A bench-top vacuum manifold needs a base, 500 a year, that keeps its glass tank in place and lets one person lift the whole 6.4 kg unit by its two ends. The tank weighs 4 kg; its underside is 279 x 99 mm with 12.6 mm corners and a 6 mm heel radius, its sides flare by 0.5 degrees, and pressed glass strays by 1 per cent; a 32 mm valve body stands out of its front with its lowest point 13 mm above the tank's underside. Below go four bought rubber feet, 22 mm across and 7 high, whose M4 screws reach 9.2 mm past the foot's top face, and the base must stay within 400 x 220 mm and stand drips of water, alcohols and acetonitrile.

PP stands the solvents, and at 500 a year a block this size is milled from plate in two set-ups rather than moulded.

The tank stands in a pocket 5 mm deep with 1.5 mm of play a side, because 1 per cent of its length is 1.4 mm a side. At 20 mm thick, the base's top ends 8 mm below the valve body.

Each end has a finger recess underneath, 90 mm wide, 22 in and 15 high. The feet hold the base 3 mm off the bench, so fingers get 18 mm. The length of 334 mm follows: 22 mm of recess and about 4 mm of material beyond the pocket at each end. Recesses 8 mm high would leave only 11 mm: a finger is about 15 mm thick at its end joint, so only the tips would go under, a poor hold on 6.4 kg with a glass tank on top. At 31 N a hand the 4 mm of material beside the pocket bends at about 3 MPa, a tenth of what PP yields at.

The feet sit at the corners, outside the glass, in recesses 22.4 mm across and 4 deep that stop them sliding sideways. Their M4 holes end 4 mm below the top face, so no liquid runs through.

The model, in OpenSCAD:

```openscad
// Base.

$fn = 96;

EDGE = 1;  // chamfer round the bottom and top
BASE_L = 334;
BASE_W = 154;
BASE_T = 20;
BASE_R = 12;
POCKET_DEPTH = 5;  // takes the chamber
GLASS_PLAY = 1.5;  // pressed glass strays by 1 per cent
// finger recesses under the ends
GRIP_W = 90;
GRIP_IN = 22;
GRIP_DEPTH = 15;  // with the feet, 18 above the bench for a finger 15 thick
GRIP_R = 10;
FOOT_X = 154;
FOOT_Y = 64;
FOOT_RECESS_D = 22.4;
FOOT_SUNK = 4;
SCREW_D = 4;
SCREW_PITCH = 0.7;
SCREW_TAP = 10.5;
SCREW_DRILL = 12;
CHAMBER_L = 282;
CHAMBER_W = 102;
CHAMBER_H = 162;
CHAMBER_R = 14;
GLASS_DRAFT = 0.5;
LEAN = tan(GLASS_DRAFT);
FEET = [for (j = [-1, 1], i = [-1, 1]) [i * FOOT_X, j * FOOT_Y]];
eps = 0.01;

module rounded_rectangle(l, w, r) {
    offset(r = r)
        square([l - 2 * r, w - 2 * r], center = true);
}

// A cylinder on the z axis.
module rod(d, z0, z1) {
    translate([0, 0, z0])
        cylinder(d = d, h = z1 - z0);
}

// A blind tapped hole from z = 0 up.
module tapped(d, pitch, tap, drill) {
    rod(d, -eps, tap);
    rod(d - pitch, -eps, drill);
}

// The chamber's outside at the rim, grown all round.
module rim_outline(grow) {
    rounded_rectangle(CHAMBER_L + 2 * grow, CHAMBER_W + 2 * grow, CHAMBER_R + grow);
}

// The plate, chamfered round its bottom and top.
module plate() {
    hull() {
        linear_extrude(BASE_T)
            rounded_rectangle(BASE_L - 2 * EDGE, BASE_W - 2 * EDGE, BASE_R - EDGE);
        translate([0, 0, EDGE])
            linear_extrude(BASE_T - 2 * EDGE)
                rounded_rectangle(BASE_L, BASE_W, BASE_R);
    }
}

difference() {
    plate();

    translate([0, 0, BASE_T - POCKET_DEPTH])
        linear_extrude(POCKET_DEPTH + eps)
            rim_outline(GLASS_PLAY - CHAMBER_H * LEAN);

    for (x = [-BASE_L / 2, BASE_L / 2])
        translate([x, 0, -eps])
            linear_extrude(GRIP_DEPTH + eps)
                rounded_rectangle(2 * GRIP_IN, GRIP_W, GRIP_R);

    for (p = FEET)
        translate(p) {
            rod(FOOT_RECESS_D, -eps, FOOT_SUNK);
            tapped(SCREW_D, SCREW_PITCH, FOOT_SUNK + SCREW_TAP, FOOT_SUNK + SCREW_DRILL);
        }
}
```
